The wearer can't feel the shin, and a metal shell pushes on it with up to 1,000 N for moments at a time. Design the lining between them.

The shell stands in front of the leg. It is 142 mm high and about 118 wide. Its inner face is an arc of 68.5 mm radius, drawn about two centres 20 mm apart, with a flat between. Screw heads in it are flush. Take the middle of that inner face as datum.

Two straps of 50 mm webbing, 2 mm thick, cross the shell with their middles 40 mm above and below the datum. They pass inside the shell's ends and run back round the calf, which may be up to 450 mm round. No shell edge or strap edge may touch the skin beside the shin. Soft binding tape is folded over the lining's cut edge and pressed on hot, all round. Then the lining is glued to the shell. It meets sweat daily. We need 120 a year.

Skin without feeling needs the load spread and every edge covered. I use 8 mm foam sheet faced with cloth on both sides, cut flat to about 218 × 160 mm and shaped warm over a form. A simple form is enough for 120 a year.

At 160 mm high the pad stands 9 mm beyond the shell at top and bottom, and 15 mm beyond the outer edges of the straps.

Seen from above it is a U. The front follows the shell and touches it at the middle. The corners then turn more tightly, at 26 mm to the pad's middle, and straight sides run back to 77 mm behind the datum. There the straps press foam against the leg and not webbing.

The sides are 91 mm apart inside. The shell backs only 142 mm of the pad's height. Over that area 1,000 N averages 1,000 / (91 × 142) = 0.077 MPa, and how skin bears it has to be tested. The corners are rounded to 28 mm.

The part in OpenSCAD (millimetres):

```openscad
/*
Shin pad, drawn where it sits: x runs across the leg, y forward and z along it. The brief's datum is at (81, 62.5, 0).

A strip is given by discs (x, y, radius) that its middle line runs round like a taut string; a hollow disc has a negative radius and turns it the other way.
Sizes and strips of other belts, pads and straps stand here too, with notes on parts that are not shown. Only "shin_pad" is built.
*/

$fn = 180;
eps = 0.01;

function polar(radius, angle, about = [0, 0]) =
    [about[0] + radius * cos(angle), about[1] + radius * sin(angle)];

// The end of a strip that leaves a disc at that angle and runs straight on; a negative length runs in.
function run_out(disc, angle, length) =
    [each polar(length, angle + (disc[2] < 0 ? -90 : 90), polar(abs(disc[2]), angle, disc)), 0];

function grown(discs, by) = [for (d = discs) [d[0], d[1], d[2] + by]];

// A smaller disc that takes the string on from this one at that angle; a hollow one lies outside it.
function touching(disc, angle, radius) =
    [each polar(disc[2] - radius + 0.1, angle, disc), radius];

// A strip that comes onto the first disc at one angle and leaves the last at the other.
function between(discs, start, end, straight = 0.5) =
    [run_out(discs[0], start, -straight), each discs, run_out(discs[len(discs) - 1], end, straight)];

WEB_T = 2;
PAD_T = 8;
SHIN_MID = 81;
SHIN_R = 70;
SHIN_T = 3;
SHIN_PAD_H = 160;
SHIN_PAD_STRAIGHT = 44;
SHIN_PAD_CORNER = 28;
SHIN_IN = [SHIN_MID + 10, -6];
SHIN_OUT = [SHIN_MID - 10, -6];
SHIN_SHELL = [[each SHIN_IN, SHIN_R], [each SHIN_OUT, SHIN_R]];
SHIN_UNDER = grown(SHIN_SHELL, -(SHIN_T + WEB_T) / 2);
SHIN_LINING = [for (d = grown(SHIN_UNDER, -(WEB_T + PAD_T) / 2)) [d[0], d[1] + WEB_T, d[2]]];
SHIN_PAD_DISCS = [touching(SHIN_LINING[0], 68, 26), each SHIN_LINING, touching(SHIN_LINING[1], 112, 26)];
SHIN_PAD = between(SHIN_PAD_DISCS, 0, 180, SHIN_PAD_STRAIGHT + eps);
SHIN_PAD_END = SHIN_PAD_DISCS[0][1] - SHIN_PAD_STRAIGHT;  // y of both ends
SHIN_PAD_FRONT = SHIN_LINING[0][1] + SHIN_LINING[0][2] + PAD_T;  // clear of the front face

// The direction of the straight from each disc to the next.
function headings(discs) = [
    for (k = [0 : len(discs) - 2])
        let (a = discs[k], b = discs[k + 1], d = [b[0] - a[0], b[1] - a[1]])
            atan2(d[1], d[0]) - asin((b[2] - a[2]) / norm(d))
];

function turn_of(angle) = ((angle % 360) + 360) % 360;

// The angle through which the line turns on a disc.
function wrap(disc, arrive, leave) =
    disc[2] > 0 ? turn_of(leave - arrive) : -turn_of(arrive - leave);

function rim(disc, heading, aside = 0) =
    [disc[0] + (disc[2] + aside) * sin(heading), disc[1] - (disc[2] + aside) * cos(heading)];

// Straights and arcs in turn, that far to the right of the discs.
function course(discs, aside) =
    let (ways = headings(discs), last = len(discs) - 1)
    [
        rim(discs[0], ways[0], aside),
        for (k = [1 : last - 1])
            let (turn = wrap(discs[k], ways[k - 1], ways[k]),
                 steps = ceil(abs(turn) * $fn / 360))
                for (i = [0 : steps]) rim(discs[k], ways[k - 1] + turn * i / steps, aside),
        rim(discs[last], ways[last - 1], aside)
    ];

module strip_section(discs, thickness) {
    right = course(discs, thickness / 2);
    left = course(discs, -thickness / 2);
    polygon([each right, for (i = [len(left) - 1 : -1 : 0]) left[i]]);
}

// The pad seen from the side, with y to the right and z up: its ends have round corners.
module side_outline() {
    hull() {
        for (side = [-1, 1])
            translate([SHIN_PAD_END + SHIN_PAD_CORNER, side * (SHIN_PAD_H / 2 - SHIN_PAD_CORNER)])
                circle(r = SHIN_PAD_CORNER);
        translate([SHIN_PAD_END + SHIN_PAD_CORNER, -SHIN_PAD_H / 2])
            square([SHIN_PAD_FRONT - SHIN_PAD_END - SHIN_PAD_CORNER, SHIN_PAD_H]);
    }
}

module shin_pad() {
    intersection() {
        linear_extrude(height = SHIN_PAD_H + 2, center = true)
            strip_section(SHIN_PAD, PAD_T);
        rotate([90, 0, 90])
            linear_extrude(height = 2 * SHIN_MID)
                side_outline();
    }
}

shin_pad();
```
